The flight electronics of a cargo drone sit in its nose, ahead of a frame plate. They need a level surface to be screwed to.

Positions are x forward from the frame plate and y from the centre line, in mm:
- four rubber isolators under an electronics tray, with M4 studs 3.4 mm long, at x = 32 and 216, y = ±88
- two data hubs with M4 screws at x = 89, y = ±126 and ±194
- a radio with M4 screws at x = 255 and 323, y = 0
- two upright brackets below, at y = ±95, which reach 220 mm forward.

The hull's skin narrows from about 480 mm each side at the frame plate to about 225 mm at x = 340. All units together weigh about 1 kg. The screws are driven from above, through a hatch, and nothing may need holding from below. 30 a year.

One kilogram asks for little strength. What counts is threads that can be used from above, and low weight.

The shelf is one flat sheet of 6061, 3.42 mm thick, cut by laser and tapped M4 at all ten places. That gives nearly five turns of thread, matches the isolators' studs, and needs no loose nuts. It is welded to the frame plate and to the two brackets, to these on their outer sides only: the isolators' threads lie just 3.5 mm from their inner faces, and a bead there would run into them.

In plan it follows the nose: 480 mm wide at the frame plate, 200 mm at the front, and 340 mm long. The rear width carries the hubs' outer screws at ±194 mm. The front one carries only the radio, which overhangs the brackets.

Under the tray nothing is fixed between the isolators, so a window of 190 x 136 mm is cut there. It saves about 0.24 kg and leaves 20 mm from its edge to the isolators' axes.

The part in FreeCAD (millimetres):

```python
"""Shelf. x counts from the drone's middle: the frame plate's front face, the brief's datum, is at x = 680.76. z = 0 is the underside."""

import FreeCAD as App
import Part
from FreeCAD import Vector

CORNERS = ((1, -1), (1, 1), (-1, -1), (-1, 1))  # signs of x and y: front right, front left, rear right, rear left
DECK_T = 3.42
OUTER_T = 4.76
FRAME_XS = (570, 676)
SHELF = (340, 480, 200)
WINDOW_R = 14
TRAY_X = 805
TRAY_MOUNT = (92, 88)
CAN_HUB = (70, 50, 18)
RADIO = (70, 50, 26)
HUB_AT = (770, 160)
RADIO_X = 970
EAR = 9  # the mounting ears of a module: the screw's distance from its body


def sheet(corners, thickness, windows=(), holes=(), radius=WINDOW_R):
    """A flat piece on z = 0 with lightening windows (x0, y0, x1, y1); holes are (x, y, diameter)."""
    points = [Vector(x, y, 0) for x, y in corners]
    piece = Part.Face(Part.makePolygon(points + points[:1])).extrude(Vector(0, 0, thickness))
    cutters = []
    for x0, y0, x1, y1 in windows:
        window = Part.makeBox(x1 - x0, y1 - y0, thickness + 2, Vector(x0, y0, -1))
        upright = [e for e in window.Edges if e.BoundBox.ZLength > thickness]
        cutters.append(window.makeFillet(min(radius, 0.3 * (x1 - x0), 0.3 * (y1 - y0)), upright))
    for x, y, d in holes:
        cutters.append(Part.makeCylinder(d / 2, thickness + 2, Vector(x, y, -1)))
    return piece.cut(cutters)


def module_screws(size):
    """The two screws of a module, in its own frame."""
    return [Vector(0, side * (size[1] / 2 + EAR), 0) for side in (1, -1)]


HUB_PLACES = [App.Placement(Vector(HUB_AT[0], side * HUB_AT[1], 0), App.Rotation()) for side in (1, -1)]
RADIO_PLACE = App.Placement(Vector(RADIO_X, 0, 0), App.Rotation(Vector(0, 0, 1), 90))
ISOLATOR_PLACES = [Vector(TRAY_X + x * TRAY_MOUNT[0], y * TRAY_MOUNT[1], 0) for x, y in CORNERS]
SHELF_SCREWS = [place.multVec(screw) for place, size in zip([*HUB_PLACES, RADIO_PLACE], (CAN_HUB, CAN_HUB, RADIO)) for screw in module_screws(size)]


def holes_at(places, d):
    return [(place.x, place.y, d) for place in places]


def shelf_holes():
    return holes_at(ISOLATOR_PLACES + SHELF_SCREWS, 4)


def make_shelf():
    x, (length, rear, front) = FRAME_XS[1] + OUTER_T, SHELF
    corners = ((x, -rear / 2), (x + length, -front / 2), (x + length, front / 2), (x, rear / 2))
    return sheet(corners, DECK_T, [(x + 40, -68, x + length - 110, 68)], shelf_holes())


result = make_shelf()
Part.show(result)
```
